- Carries a servo motor inside a robot's elbow and lets its toothed belt be tensioned.
- Datum: the motor's shaft at nominal belt length. x points to the driven pulley.
- Motor: 80 mm square flange, pilot 70 mm across and 3 mm high, four 6.6 mm holes on a 90 mm circle at 45°. Mass 3 kg. Its screws come from the motor's side.
- Housing: M5 threads at x = −2.1 and 17.9, y = ±49, reached from the motor's side.
- The motor must shift at least 1.5 mm either way along x.
- Belt pull: about 500 N toward +x at peak torque.
- Room: 60 mm to each side in y, 44 mm toward −x, and 42.9 mm toward +x, where the end of a cable sleeve on the driven pulley's axis stands beside the plate.
- Closed, dry housing.
- 400 a year.

The motor's own flange is narrower than the housing's threads, so a flat adapter joins the two. I cut it by laser from 6.35 mm mild steel, which gives the M6 motor screws a full diameter of thread in the plate. The threads are tapped in a jig.

Under the motor the plate is 80 × 80 mm, no larger than the flange. Two ears widen it to 110 mm for the housing screws. At full shift it reaches 42 mm toward −x, inside the 44 mm of room, and as far toward +x, 0.9 mm short of the cable sleeve.

Four slots, 5.5 mm wide, let the plate slide 2 mm either way. Friction holds the setting: four M5 screws at about 5 kN and a coefficient of 0.12 give 2.4 kN against 500 N of belt pull. The 70.3 mm hole centres the motor's pilot. Zinc plating is enough in a dry housing.

The model, in CadQuery:

```python
"""J4 motor plate."""

import math
import cadquery as cq

ELBOW_RISE = 170  # height of the driven pulley's axis in the housing, where J4_PLATE_SCREWS gives (y, z)

# The AC servo motor
SERVO_FRAME = 80
SERVO_PILOT = 70
SERVO_PCD = 90
SERVO_SCREW = 6

J4_TEETH = (36, 32)
J4_BELT = 58
J4_PLATE_SCREWS = [(y, z) for y in (-49, 49) for z in (108, 128)]
MOTOR_PLATE_T = 6.35
BELT_PITCH = 5
CLEAR = {3: 3.4, 4: 4.5, 5: 5.5, 6: 6.6, 8: 9, 10: 11, 12: 13.5}


def belt_span(teeth, belt):
    """The distance between the axes of two pulleys in an endless belt."""
    r1, r2 = (n * BELT_PITCH / (2 * math.pi) for n in teeth)
    span = belt * BELT_PITCH / 2
    for _ in range(30):
        a = math.asin((r1 - r2) / span)
        span = (belt * BELT_PITCH - r1 * (math.pi + 2 * a) - r2 * (math.pi - 2 * a)) / (2 * math.cos(a))
    return span


J4_MOTOR_Z = ELBOW_RISE - belt_span(J4_TEETH, J4_BELT)
J4_PLATE_SLOTS = [(z - J4_MOTOR_Z, -y) for y, z in J4_PLATE_SCREWS]
SLOT_TRAVEL = 4  # the slots let the motor slide, to tension its belt

ears_x = sum(x for x, y in J4_PLATE_SLOTS) / 4

ears = (
    cq.Workplane("XY")
    .center(ears_x, 0)
    .rect(36, 110)
    .extrude(MOTOR_PLATE_T)
    .edges("|Z")
    .fillet(4)
)

plate = (
    cq.Workplane("XY")
    .rect(SERVO_FRAME, SERVO_FRAME)
    .extrude(MOTOR_PLATE_T)
    .edges("|Z")
    .fillet(4)
    .union(ears)
)

result = (
    plate
    .faces(">Z")
    .workplane(origin=(0, 0, 0))
    .circle(SERVO_PILOT / 2 + 0.15)
    .cutThruAll()
    .faces(">Z")
    .workplane(origin=(0, 0, 0))
    .pushPoints(J4_PLATE_SLOTS)
    .slot2D(SLOT_TRAVEL + CLEAR[5], CLEAR[5])
    .cutThruAll()
    # motor screws; threads stand at their major diameter
    .faces(">Z")
    .workplane(origin=(0, 0, 0))
    .polarArray(SERVO_PCD / 2, 45, 360, 4)
    .hole(SERVO_SCREW)
)
```
